We need 200,000 covers a year to close the underside of a toy quadcopter and carry its battery. Datum: craft centre at the cover's joint, z up, nose +y, in mm. The battery, 7 x 16 x 31.5, stands on edge along y, centred, lower edge at z -10.1. Each flat face has a foam pad, 10 x 7 x 2, centred at y 5, z -5.2, to be squeezed by a third. The battery must stay in the cover while it is plugged in. The shell above has a four-pointed outline: arms 8.6 wide, R16.7 hollows about (±21, ±21). Its posts at (±21, 0) end at z -8.4 and take 1.4 screws from below. Its opening spans y -25 to 24 and is 11.5 wide at x ±12. A charging plug, its grip 12 x 6.4 and centred at y 32, reaches back to y 26. The craft's feet stand at z -13. The battery warms in use. Mould tools have no slides.

The cover is a thin tub that also has to grip a soft battery, so I make it as one PP moulding with 0.9 mm walls. It follows the shell's outline, and its floor lies 2 mm above the feet.

Two cheeks stand 9.6 mm apart. With the 7 mm battery between them, each 2 mm pad is left 1.3 mm, a squeeze of 35 %. A 0.5 mm lip over each pad keeps the battery in while the cover lies loose. The lips are undercuts, so a slot through the floor lets the steel form them without a slide. Ribs behind the cheeks' ends stiffen them, and low stops leave the battery 0.5 mm at each end.

Four nibs at x = ±12 enter the shell's opening and locate the cover, so two screws are enough. Their heads sit in wells. Four more slots in the floor let air to the battery.

The part in CadQuery (millimetres):

```python
"""Belly cover. Here z = 0 is where the feet stand, 13 below the brief's datum; x and y are the same."""

import math
import cadquery as cq

UNDER = 13  # the joint with the shell above
BELLY = 2  # underside of the belly cover
DRAFT, RIB_DRAFT = 1, 0.6  # degrees; the cheeks, their slots and the nibs' ribs are tall, and take the smaller
WALL = 1  # ribs, at the root
PLATE = 0.9  # the tub's walls and floor, and the end stops
ROOT_R = 0.3  # inside corners
PLAY = 0.2  # how far the lips' slots and the nibs' ribs overrun
SIZE = 80
CLEAR_D = 1.6
WELL_D = 3.1
LEAD_IN = 0.3
QUADRANTS = [(-1, 1), (1, 1), (1, -1), (-1, -1)]  # front left, front right, rear right, rear left
FLANK = 21  # x and y of the hollow flanks' centres, and x of the wing tips' centres
LOWER_HALF = 4.3
BELLY_NOSE, BELLY_TAIL, BELLY_FLAT = 25, 26, 18
BELLY_NOSE_RISE, BELLY_TAIL_RISE = 5, 2.5
BELLY_EDGE = 0.8
BELLY_POSTS = [(-FLANK, 0), (FLANK, 0)]
BELLY_WELL_H, BELLY_BOSS_H, BELLY_BOSS_D = 1.6, 2.6, 4.6
CHEEK_GAP, CHEEK_T = 9.6, 0.95  # two cheeks clamp the cell between its pads
LIP, LIP_LEAD, LIP_SLOT_W = 0.5, (0.8, 1.3), 1.6  # each has a lip over its pad, with a lead-in above and a slot in the floor below
END_STOP_H, GUSSET_L, CELL_PLAY = 1.8, 3, 0.5  # at the cell's ends
NIB_X, NIB_FROM, NIB_TO, NIB_H = 12, 4.2, 5.3, 1.2
AIR_SLOT_AT, AIR_SLOT_W, AIR_SLOT_L = (14, 2), 1.5, 6  # two in each wing
TAB_T = 0.8
CELL_L = 31.5
CELL_Z = BELLY + PLATE
PAD_L = 10
PAD_W = 7
PAD_Y, PAD_Z = 5, 7.8  # the pads' centres


def body_plan(half, nose, tail, z):
    """The four-pointed body: a spine, two round wing tips and four hollow flanks."""
    mid = FLANK - (FLANK - half) / math.sqrt(2)  # x and y of the hollow flanks' middles
    plan = cq.Workplane("XY", origin=(0, 0, z)).moveTo(-half, -tail)
    for way, behind, ahead in ((1, tail, nose), (-1, nose, tail)):
        plan = (
            plan.lineTo(way * half, -way * behind)
            .lineTo(way * half, -way * FLANK)
            .threePointArc((way * mid, -way * mid), (way * FLANK, -way * half))
            .threePointArc((way * (FLANK + half), 0), (way * FLANK, way * half))
            .threePointArc((way * mid, way * mid), (way * half, way * FLANK))
            .lineTo(way * half, way * ahead)
        )
    return plan.close()


def box_plan(x0, x1, y0, y1, z):
    return cq.Workplane("XY", origin=((x0 + x1) / 2, (y0 + y1) / 2, z)).rect(abs(x1 - x0), abs(y1 - y0))


def round_plan(d, places, z):
    return cq.Workplane("XY", origin=(0, 0, z)).pushPoints(places).circle(d / 2)


def belly_block(inset):
    """The belly's outside, or with an inset the room in it."""
    low = BELLY + inset
    block = body_plan(LOWER_HALF - inset, BELLY_NOSE - inset, BELLY_TAIL - inset, UNDER).extrude(low - UNDER, taper=DRAFT)
    slopes = (
        cq.Workplane("YZ")
        .polyline([(BELLY_FLAT - inset / 3, low), (BELLY_NOSE, low), (BELLY_NOSE, low + BELLY_NOSE_RISE + inset / 4)])
        .close()
        .polyline([(-BELLY_TAIL, low + BELLY_TAIL_RISE), (-BELLY_TAIL, low), (inset / 6 - BELLY_FLAT, low)])
        .close()
        .extrude(SIZE, both=True)
    )
    return (
        block.cut(slopes)
        .edges()
        .filter(lambda e: e.Length() > 1 and e.BoundingBox().zmax < UNDER - 1 and abs(e.tangentAt(0.5).x) < 0.999)
        .fillet(ROOT_R if inset else BELLY_EDGE)
    )


def cheek(root):
    """A wall as thick as its lip, with a rib behind each end and a lead-in at its top."""
    x0 = CHEEK_GAP / 2 - LIP - 0.1
    x1 = CHEEK_GAP / 2 + CHEEK_T
    x2 = x0 + LIP + CHEEK_T + GUSSET_L
    outer, inner = (PAD_L + WALL) / 2, (PAD_L - WALL) / 2
    wall = (
        cq.Workplane("XY", origin=(0, 0, root))
        .polyline([
            (x0, -outer), (x2, -outer), (x2, -inner), (x1, -inner),
            (x1, inner), (x2, inner), (x2, outer), (x0, outer),
        ])
        .close()
        .extrude(UNDER - root, taper=RIB_DRAFT)
    )
    across, down = LIP_LEAD
    slope = math.tan(math.radians(RIB_DRAFT))
    edge = x0 + (UNDER - root) * slope
    foot = edge - down * slope
    lead_in = (
        cq.Workplane("XZ")
        .polyline([(foot, UNDER - down), (edge + across, UNDER), (foot, UNDER)])
        .close()
        .extrude(PAD_L, both=True)
    )
    return wall.cut(lead_in)


def lip_ways():
    """The room under each cheek's lip, which widens down through the floor."""
    top, face, half = PAD_Z + PAD_W / 2, CHEEK_GAP / 2, (PAD_L + WALL) / 2 + PLAY
    lean = (top - BELLY) * math.tan(math.radians(RIB_DRAFT))
    low_plan = box_plan(face + lean - LIP_SLOT_W, face + lean, PAD_Y - half - lean, PAD_Y + half + lean, BELLY)
    top_plan = box_plan(face - LIP - PLAY, face, PAD_Y - half, PAD_Y + half, top)
    way = cq.Workplane(obj=cq.Solid.makeLoft([low_plan.val(), top_plan.val()], True))
    return way.union(way.mirror("YZ"))


def make_belly_cover():
    root = CELL_Z - 0.2
    cover = belly_block(0).cut(belly_block(PLATE))

    # two cheeks for the cell's pads, two end stops on gussets, and a rib under each nib
    wall = cheek(root).translate((0, PAD_Y, 0))
    cradle = wall.union(wall.mirror("YZ"))
    stop_h = CELL_Z + END_STOP_H - root
    for y in (-1, 1):
        end = y * (CELL_L / 2 + CELL_PLAY)
        cradle = cradle.union(box_plan(-FLANK / 2, FLANK / 2, end, end + y * PLATE, root).extrude(stop_h, taper=DRAFT))
        cradle = cradle.union(box_plan(-PLATE / 2, PLATE / 2, end, end + y * (PLATE + GUSSET_L), root).extrude(stop_h, taper=DRAFT))
    for x, y in QUADRANTS:
        rib = box_plan(x * NIB_X - WALL / 2, x * NIB_X + WALL / 2, y * (NIB_FROM - PLAY), y * FLANK / 2, root)
        cradle = cradle.union(rib.extrude(UNDER - root, taper=RIB_DRAFT))
    cradle = cradle.intersect(belly_block(PLATE / 2))
    cover = cover.union(cradle).cut(lip_ways())

    # four nibs enter the lower shell
    for x, y in QUADRANTS:
        a, b = y * NIB_FROM, y * NIB_TO
        nib = (
            cq.Workplane("YZ", origin=(x * NIB_X, 0, 0))
            .polyline([(a, UNDER), (b, UNDER), (b, UNDER + NIB_H / 2), (b - y * LEAD_IN, UNDER + NIB_H), (a, UNDER + NIB_H)])
            .close()
            .extrude(TAB_T / 2, both=True)
        )
        cover = cover.union(nib)

    # air slots in the floor
    air_slots = (
        cq.Workplane("XY", origin=(0, 0, BELLY))
        .rarray(2 * AIR_SLOT_AT[0], 2 * AIR_SLOT_AT[1], 2, 2)
        .slot2D(AIR_SLOT_L, AIR_SLOT_W)
        .extrude(PLATE)
    )
    cover = cover.cut(air_slots)

    # wells for the screws
    return (
        cover.union(round_plan(BELLY_BOSS_D, BELLY_POSTS, CELL_Z).extrude(BELLY + BELLY_BOSS_H - CELL_Z, taper=DRAFT))
        .cut(round_plan(WELL_D, BELLY_POSTS, BELLY).extrude(BELLY_WELL_H, taper=DRAFT))
        .cut(round_plan(CLEAR_D, BELLY_POSTS, BELLY).extrude(BELLY_BOSS_H))
    )


result = make_belly_cover()
```
